- Closes a push-in tube cartridge: traps the grip ring, guides the release ring and passes the cartridge's thrust to a clip.
- Datum: the housing's end face on the port axis; depth counts inward.
- Housing bore: 15.6 or wider.
- Cartridge body: end face at depth 5.2, bore 14.4 from there, with an inner groove of 14.7 from 5.8 to 7.8.
- Grip ring: rim 14.3 outside, 13.2 inside, 0.2 thick, at depth 8. Its rim must be free to twist as the teeth spread.
- Release ring: stem 11.8, barbs 12.6 that rest at depth 5.8, flange at −1.5; it must stop after 0.8 of travel.
- Clip: wire 1.8 wide at depth 3.2, sides 13.8 apart.
- Thrust: 114 N outward at 7 bar, 342 N at the 21 bar burst pressure.
- 40,000 a year.

Thrust, guide and two snap features in one small ring point to a moulding. PA6-GF30 bears the clip's pressure: the clip covers about 10 mm² of the groove's side, which makes 11 MPa at 7 bar and 34 MPa at burst.

The clip's groove is 2.1 wide and 13.8 in diameter, leaving a wall of nearly 0.9 mm. The mould splits along the axis so that this groove needs no extra slide. A 14.44 mm spigot presses into the body, and a bead 0.1 mm proud of it drops into the body's groove.

The bore is about 12 mm and widens to 12.8 at depth 5.8. That shoulder catches the release ring's barbs by 0.3 mm. The outer face stands at −0.7, so the ring's flange meets it after 0.8 mm. The inner end is coned down to a narrow edge, which touches the grip ring only near its teeth and lets the rim twist.

The model, in build123d:

```python
"""Retaining sleeve. A bead holds it in the cartridge body. Its coned end lets the grip ring's rim rock as the teeth spread."""

from build123d import *

PLAY = 0.3
PRESS = 0.2
CARTRIDGE_D = 15.4
SPIGOT_D = 14.4
GROOVE_D = 13.8
COLLAR = -0.7
MOUTH = 5.2
GRIP_SEAT = 8
BEAD_GROOVE = 5.8
BARB = 5.8
GRIP_RIM = 6.6
CLIP_AT = 3.2
CLIP_W = 1.8
CUT = Mode.SUBTRACT


def turned(profile, mode=Mode.ADD, axis=Axis.Z):
    """Revolves a profile of (radius, place along the axis)."""
    with BuildSketch(Plane.XZ) as section:
        Polygon(*profile, align=None)
    return revolve(axis.location * section.sketch, axis, mode=mode)


def groove(start, width, d1, d2):
    turned([(d1 / 2, start), (d2 / 2, start), (d2 / 2, start + width), (d1 / 2, start + width)], CUT)


outer, spigot, bead = CARTRIDGE_D / 2, SPIGOT_D / 2 + 0.02, (SPIGOT_D + PRESS) / 2 + 0.02
with BuildPart() as sleeve:
    turned([(6.05, COLLAR + 0.6), (6.4, COLLAR), (outer - 0.2, COLLAR), (outer, COLLAR + 0.2), (outer, MOUTH), (spigot, MOUTH),
            (spigot, BEAD_GROOVE + 0.1), (bead, BEAD_GROOVE + 0.1), (bead, BEAD_GROOVE + 0.7),
            (spigot - 0.1, GRIP_SEAT - 0.4), (GRIP_RIM, GRIP_SEAT), (6.4, GRIP_SEAT), (6.4, BARB), (6, BARB)])
    groove(CLIP_AT - CLIP_W / 2 - 0.1, CLIP_W + PLAY, GROOVE_D, CARTRIDGE_D)

result = sleeve.part
```
